This part joins an electric motor to the tail of a drone. The motor must come off for repair with its leads attached. Datum: the motor's mounting face on the shaft axis; distances run forward, into the tail.

- Motor: four M4 threads on a 30 mm circle; its shaft end needs a central clearance. Three leads with 4 mm plugs pass forward 17 mm beside the centre, midway between two threads.
- Tail: round, 76 mm across, its end face 4 mm forward. A nylon block inside has a 58.1 mm bore, 26 mm deep.
- Two M4 screws enter from above and below, 18 mm forward.
- Cooling air flows from the body into the motor, through three 12 mm openings in its base at 18 mm radius, midway between the other threads.
- Torque: 3.1 N·m peak.
- Landing: motor and propeller, 0.55 kg, centred 45 mm behind the datum, whip down at about 90 g, or 490 N.
- Outdoor use.
- 150 pieces a year.

The landing whip rules: 490 N at 49 mm from the tail's face is 24 N·m. A long spigot takes this better than screws. At 57.8 mm diameter and 24 mm length, it turns the load and its moment into about 2.1 kN on the rear end of the nylon bore and 1.6 kN on the front end, a few MPa.

Everything is round and concentric, so it is turned from 6061-T6 bar in two chuckings, then drilled, tapped and anodised. The flange is 76 mm across, flush with the tail, and 4 mm thick to fill the given distance.

Four 12 mm holes at 17 mm radius let air through and pass the lead plugs one at a time. They lie between the four 4.5 mm motor holes, with 4 mm of metal left, or 3.3 mm at the faces, where their edges are rounded. The rounded edges reach 47.6 mm across, so the spigot is bored to 48. That leaves a 4.9 mm wall, enough for seven turns of the two M4 cross threads. A 12 mm centre hole clears the shaft.

On sharp edges the shaking leads could chafe through and short against the mount, so both edges of each 12 mm hole are rounded to 0.8 mm. A corner-rounding cutter does this after drilling.

CAD program (OpenSCAD, mm):

```openscad
// Motor mount. Origin: the motor's mounting face on the shaft axis. z runs aft, so distances into the tail are negative; y is up.
// TAIL_Y, MOUNT_SCREW_Y and MOTOR_Y are stations along the drone, rising toward its nose.

$fn = 96;
eps = 0.01;

M4_CLEAR = 4.5;
TAIL_Y = -862;
MOUNT_D = 76;
MOUNT_T = 4;
SPIGOT_D = 57.8;
SPIGOT_BORE = 48;
SPIGOT_L = 24;
MOUNT_SCREW_Y = -848;
MOUNT_VENT_R = 17;
MOUNT_VENT_D = 12;
MOUNT_EYE = 12;
MOUNT_VENT_ROUND = 0.8;  // spares the motor's leads
MOTOR_Y = TAIL_Y - MOUNT_T;
MOTOR_PCD = 30;

module post(d, z0, z1) {
    translate([0, 0, z0]) cylinder(d = d, h = z1 - z0);
}

// A solid of revolution about z from [radius, z] corners.
module turned(profile) {
    rotate_extrude()
        polygon(concat([[0, profile[0][1]]], profile, [[0, profile[len(profile) - 1][1]]]));
}

module blank() {
    turned([
        [SPIGOT_D / 2 - 0.8, -MOUNT_T - SPIGOT_L],
        [SPIGOT_D / 2, 0.8 - MOUNT_T - SPIGOT_L],
        [SPIGOT_D / 2, -MOUNT_T],
        [MOUNT_D / 2, -MOUNT_T],
        [MOUNT_D / 2, -1],
        [MOUNT_D / 2 - 1, 0]
    ]);
}

// A vent hole that flares into a round at both faces of the plate.
module vent() {
    r = MOUNT_VENT_ROUND;
    flare = MOUNT_VENT_D / 2 + r;
    turned(concat(
        [[flare, -MOUNT_T - eps]],
        [for (a = [90:-7.5:0]) [flare - r * cos(a), -MOUNT_T + r - r * sin(a)]],
        [for (a = [0:7.5:90]) [flare - r * cos(a), -r + r * sin(a)]],
        [[flare, eps]]
    ));
}

difference() {
    blank();
    post(SPIGOT_BORE, -40, -MOUNT_T);
    post(MOUNT_EYE, -MOUNT_T - 1, 1);
    for (a = [45:90:315])
        rotate([0, 0, a]) translate([MOTOR_PCD / 2, 0, 0])
            post(M4_CLEAR, -MOUNT_T - 1, 1);
    for (a = [0:90:270])
        rotate([0, 0, a]) translate([MOUNT_VENT_R, 0, 0])
            vent();
    translate([0, 0, MOTOR_Y - MOUNT_SCREW_Y])
        rotate([90, 0, 0]) cylinder(d = 4, h = 80, center = true);
}
```
